Where sacks enter a fenced robot cell, one post on each side of the opening carries two fence panels and one end of a light curtain. It stands on a 10 mm foot plate, with a gusset 110 mm high at its inner face, and ends under a cap with a 4 mm rim, 2,800 mm above the floor; the panels lie on its outer face, with M8 screws 17.5 mm to either side of its middle, at 450 and 2,650 mm for the full panel and 1,700 and 2,650 for the short one over the opening. The curtain's two brackets take M8 screws on the face toward the opening, 20 mm outside the post's middle, at 300 and 1,400 mm; a person may lean on the post with 500 N at 1.5 m, and 80 are needed a year.

Square tube gives flat faces for the panels and for the brackets. I take 70 × 70 × 4 mm in S235, sawn to 2,800 − 10 − 4 = 2,786 mm. A person's push makes 500 N × 1.5 m = 750 N m at the foot, about 35 MPa. The free top moves some 8 mm, and the panels reduce that.

A 4 mm wall is thin for an M8 thread, and the inside can't be reached with a nut. Each screw therefore gets an 11 mm hole for a blind rivet nut, through one wall only.

Left and right posts differ in which side has the short panel and the curtain. I drill both patterns on both sides: six holes in the outer face and two in each flank. Every post then fits either side of the opening, at the price of a few unused holes. All are drilled in a jig, so the curtain's two ends stand at the same height.

The model, in build123d:

```python
"""Infeed post. It stands on z = 0, the top of its foot plate, 10 above the floor; its outer face looks to -Y."""

import math
from collections import namedtuple
from build123d import *

STOCK = 4
Tube = namedtuple("Tube", "w h wall r")
FENCE_H = 2800
FOOT_T = 10
PLUG_RIM = 4
POST_TUBE = Tube(70, 70, 4, 8)
PANEL_TUBE = Tube(35, 35, 2, 3)
MESH_LOW = 180
PANEL_SCREWS = (450, 1700, 2650)
Curtain = namedtuple("Curtain", "width deep low top brackets")
CURTAIN = Curtain(55, 40, 250, 2720, (290, 2690))  # another curtain of the cell; only a default here, which the infeed curtain replaces
INFEED_CURTAIN, INFEED_OUT = Curtain(30, 28, MESH_LOW, 1520, (300, 1400)), 20  # it stands so far outside the middle of its posts
RIVET_NUT_D = 11
PITCH = {3: 0.5, 4: 0.7, 5: 0.8, 6: 1, 8: 1.25, 10: 1.5, 12: 1.75, 16: 2, 20: 2.5}
SIDES = {"+X": (1, 0, 0), "-X": (-1, 0, 0), "+Y": (0, 1, 0), "-Y": (0, -1, 0), "+Z": (0, 0, 1), "-Z": (0, 0, -1)}
LEAD_IN = 0.8
Cut = namedtuple("Cut", "kind side points d depth inner", defaults=(0,))


def facing(side, at=(0, 0, 0)):
    """The plane at that point that looks toward a side."""
    return Plane(origin=at, x_dir=(0, 1, 0) if side[1] == "X" else (1, 0, 0), z_dir=SIDES[side])


def polar(radius, degrees, about=(0, 0)):
    return (about[0] + radius * math.cos(math.radians(degrees)), about[1] + radius * math.sin(math.radians(degrees)))


def belt(circles):
    """The face inside a belt laid counter-clockwise round circles (u, v, r); a negative r makes a hollow curve."""
    pairs = list(zip(circles, circles[1:] + circles[:1]))
    normals = [math.degrees(math.atan2(b[1] - a[1], b[0] - a[0]) - math.acos((a[2] - b[2]) / math.dist(a[:2], b[:2]))) for a, b in pairs]
    edges = []
    for k, (a, b) in enumerate(pairs):
        came, goes = normals[k - 1], normals[k]
        sweep = (goes - came) % 360 if a[2] > 0 else -((came - goes) % 360)
        if a[2]:
            edges.append(Edge.make_three_point_arc(*(polar(a[2], came + sweep * f, a) for f in (0, 0.5, 1))))
        edges.append(Edge.make_line(polar(a[2], goes, a), polar(b[2], goes, b)))
    return Face(Wire(edges))


def outline(corners):
    """A polygon through (u, v) or (u, v, corner radius)."""
    face = Face(Wire.make_polygon([c[:2] for c in corners]))
    for u, v, radius in (c for c in corners if len(c) == 3):
        face = face.fillet_2d(radius, [face.vertices().sort_by_distance((u, v, 0))[0]])
    return face


def turned(profile, plane=Plane.XY):
    """A half section (radius, height[, corner radius]) revolved about the plane's normal."""
    return plane * Solid.revolve(Plane.XZ * outline(profile), 360, Axis.Z)


def prism(face, plane, start, end):
    return Solid.extrude(plane.offset(start) * face, plane.z_dir * (end - start))


def cutter(cut):
    """What one feature takes away, with its mouth at the origin."""
    if cut.kind == "slot":
        reach, r = (cut.d[0] - cut.d[1]) / 2, cut.d[1] / 2
        return prism(belt([(-reach, 0, r), (reach, 0, r)]), Plane.XY, -cut.depth, STOCK)
    if isinstance(cut.d, tuple):
        return Solid.make_box(*cut.d, cut.depth, Plane((-cut.d[0] / 2, -cut.d[1] / 2, 0)))
    if cut.kind == "face":
        return turned([(cut.inner / 2, 0), (cut.d / 2, 0), (cut.d / 2, cut.depth), (cut.inner / 2, cut.depth)])
    r, depth = cut.d / 2, cut.depth
    if cut.kind == "seat":
        return turned([(0, 0), (r + LEAD_IN, 0), (r, -LEAD_IN), (r, -depth), (0, -depth)])
    if cut.kind in ("spot", "pocket"):
        return turned([(0, 0), (r, 0), (r, -depth), (0, -depth)])
    core, further = pilot_hole(cut)
    step = [(core / 2, -depth), (core / 2, -depth - further)][:(core < cut.d) + bool(further)]
    point = math.radians(31 if cut.kind == "dowel" else 20)
    return turned([(0, 0), (r, 0), (r, -depth), *step, (0, -depth - further - core / 2 * math.tan(point))])


def pilot_hole(cut):
    """The drill that goes ahead of a tap or reamer, and how much deeper it goes."""
    if cut.kind == "tap":
        return round(cut.d - PITCH[cut.d] + 0.01, 1), 3 * PITCH[cut.d]
    return {"ream": (cut.d - 0.3, 2), "dowel": (cut.d - 0.3, 0)}.get(cut.kind, (cut.d, 0))


def broken_wires(all_faces, cut):
    """The outlines or openings along which a rim or mouth cut runs."""
    flat = all_faces.filter_by(GeomType.PLANE).filter_by(facing(cut.side))
    found = [flat.filter_by_position(Axis(p, SIDES[cut.side]), -0.1, 0.1).sort_by_distance(p)[0] for p in cut.points]
    return [face.outer_wire() if cut.kind == "rim" else face.inner_wires().sort_by(SortBy.LENGTH)[-1] for face in found]


def machine(cuts):
    """Takes the features out of the part that is being built."""
    for cut in cuts:
        if cut.kind in ("rim", "mouth"):
            chamfer([edge for wire in broken_wires(faces(), cut) for edge in wire.edges()], cut.depth)
        else:
            tool = cutter(cut)
            add([facing(cut.side, p) * tool for p in cut.points], mode=Mode.SUBTRACT)


POST_HOLES = [Cut("drill", "-Y", [(way * PANEL_TUBE.w / 2, -POST_TUBE.h / 2, z - FOOT_T) for way in (-1, 1) for z in PANEL_SCREWS], RIVET_NUT_D, POST_TUBE.wall + 1)]


def curtain_holes(size, sides, curtain=CURTAIN, out=0):
    return [Cut("drill", side, [(SIDES[side][0] * size.w / 2, SIDES[side][1] * size.h / 2 - out, z - FOOT_T) for z in curtain.brackets], RIVET_NUT_D, size.wall + 1) for side in sides]


INFEED_POST_HOLES = [*POST_HOLES, *curtain_holes(POST_TUBE, ("+X", "-X"), INFEED_CURTAIN, INFEED_OUT)]
size = POST_TUBE
length = FENCE_H - FOOT_T - PLUG_RIM
cuts = INFEED_POST_HOLES
start = 0

with BuildPart() as piece:
    with BuildSketch(Plane.XY.offset(start)):
        if size.wall:
            RectangleRounded(size.w, size.h, size.r)
            offset(amount=-size.wall, kind=Kind.INTERSECTION, mode=Mode.SUBTRACT)
        else:
            Rectangle(size.w, size.h)
    extrude(amount=length)
    machine(cuts)

result = piece.part
```
